Players lean on a control console that is bolted to the 1 mm front panel of an arcade cabinet. This part, behind the panel, takes that load to the cabinet's walls.

Datum: cabinet's middle, floor level, front face of the panel.

- Walls that can take the load: inner faces at x = -389 and x = -30. Their 1 mm lips lie against the panel's back and reach in to x = -376 and x = -44.
- Console bolts, M5: x = -307, -187 and -67 at z = 737; x = -361 at z = 682.
- The console's lower edge bears on the panel at z = 665.
- Load: 300 N down, 166 mm in front. It pulls the three upper bolts forward with 690 N together.
- A cable with a 22 mm grommet passes at x = -97, z = 705.
- Room: z = 660 to 790, and back to y = 34, where prizes fall past.
- One per machine, 500 a year; indoors.

The bolts pull forward at the top while the console's lower edge pushes back, so the beam must resist twisting more than sagging. I use a channel with its web against the panel, from z = 662 to 758. It covers both the upper bolts and the bearing edge, and its flanges stiffen top and bottom.

The three bolts bend the upper flange with about 33 N m. A 25 × 1.5 mm flange with the nearest 24 mm of web has some 245 mm³, which gives about 140 MPa. That is the lowest yield strength to reckon with in DC01; 1 mm sheet would see about 200 MPa. The flanges end at y = 26, 8 mm clear of falling prizes, and run on to both walls for welding.

It is laser cut from DC01, folded and coated with the base. The cable's hole is 30 mm, to clear the grommet.

The model, in CadQuery:

```python
"""Console beam. Behind the front panel, it takes a player's weight on the console to the side panel and the partition."""

import cadquery as cq

skin = 1
stout = 1.5
clear = {3: 3.4, 4: 4.5, 5: 5.5, 6: 6.6}            # clearance holes
loom_hole = 22
width = 780
half = width / 2
side_lip = 14
wall_x, wall_lip = -29, 15                          # the partition's face toward the electrics
prize_at = (-187, 379)
console_x = prize_at[0]
frame_bolts, lip_bolts = [(x, 737) for x in (-120, 0, 120)], [(-174, 682), (174, 682)]
console_beam_z = (662, 758)
console_beam_w = 25
console_wire = (console_x + 90, 705)

console_holes = [(x + console_x, z) for x, z in frame_bolts + lip_bolts]

(low, top), edge = console_beam_z, skin + console_beam_w
start, end = side_lip + 1 - half, wall_x - wall_lip - 1
beam = (
    cq.Workplane("YZ", origin=(start, 0, 0))
    .polyline([
        (edge, top), (skin, top), (skin, low), (edge, low),
        (edge, low + stout), (skin + stout, low + stout),
        (skin + stout, top - stout), (edge, top - stout),
    ])
    .close()
    .extrude(end - start)
)
# bends have an inside radius of stout
beam = (
    beam.edges("|X")
    .filter(lambda e: abs(e.Center().y - (skin + stout)) < 0.01)
    .fillet(stout)
)
beam = (
    beam.edges("|X")
    .filter(lambda e: abs(e.Center().y - skin) < 0.01)
    .fillet(2 * stout)
)

flange_x, flange_y = skin - half, skin + 2 * stout + 2
for z in (low, top - stout):
    flange = cq.Workplane("XY", origin=(flange_x, flange_y, z)).box(
        wall_x - skin - flange_x, edge - flange_y, stout, centered=False
    )
    beam = beam.union(flange)

holes = (
    cq.Workplane("XZ")
    .pushPoints(console_holes)
    .circle(clear[5] / 2)
    .extrude(-(skin + stout))
)
wire_hole = (
    cq.Workplane("XZ")
    .pushPoints([console_wire])
    .circle((loom_hole + 8) / 2)
    .extrude(-(skin + stout))
)

result = beam.cut(holes).cut(wire_hole)
```
